The work table's top is 2 mm steel sheet lying on a welded frame. Between two rails it spans an open bay 140 mm wide and 450 mm long. A fixture foot standing in the bay can press with 250 N, and the sheet should then sink no more than 0.3 mm under it. Design the piece that stiffens the sheet from below at that spot.

Take the bay's centre as datum. The foot stands on the bay's long centre line, 97 mm from the datum. A 50 mm cable opening lies 40 mm to one side of the datum, level with it, and must stay clear. The rails are 40 mm deep, so there is room underneath. The top is painted after this piece is on, and its screws into the rails must still pull it down flat. We need 1,500 a year.

Plain 2 mm sheet would sink about 0.185 × 250 × 140² / (210,000 × 2³) = 0.54 mm, so it needs help across the short span. A flat bar does that without any forming: S235, 40 × 4 mm, sawn to 130 mm and spot welded to the sheet.

Where the welds make both act as one, the section is 6 mm thick, and a 40 mm strip of it sinks 250 × 140³ / (48 × 210,000 × 720) = 0.09 mm. That leaves room for some slip between the welds.

At 130 mm the bar stops 5 mm short of each rail. It can't ride up on a rail and hold the top off the frame, even if it is welded a little out of place. Its near edge is 77 mm from the bay's centre, well clear of the cable opening. A folded channel would be stiffer, but nothing here asks for it. The bar has no holes and no handed side.

The model, in FreeCAD:

```python
"""Long stiffener. The origin is the middle of its underside, 97 mm along the bay from the bay's centre; x runs across the bay, and the upper face, z = 4, is welded to the sheet."""

import FreeCAD as App
import Part
from FreeCAD import Vector

TUBE = 40
STIFFENER_L = (130, 50)
STIFFENER_T = 4

length = STIFFENER_L[0]
thickness = STIFFENER_T

plate = Part.makeBox(length, TUBE, thickness, Vector(-length / 2, -TUBE / 2, 0))

result = plate
Part.show(result)
```
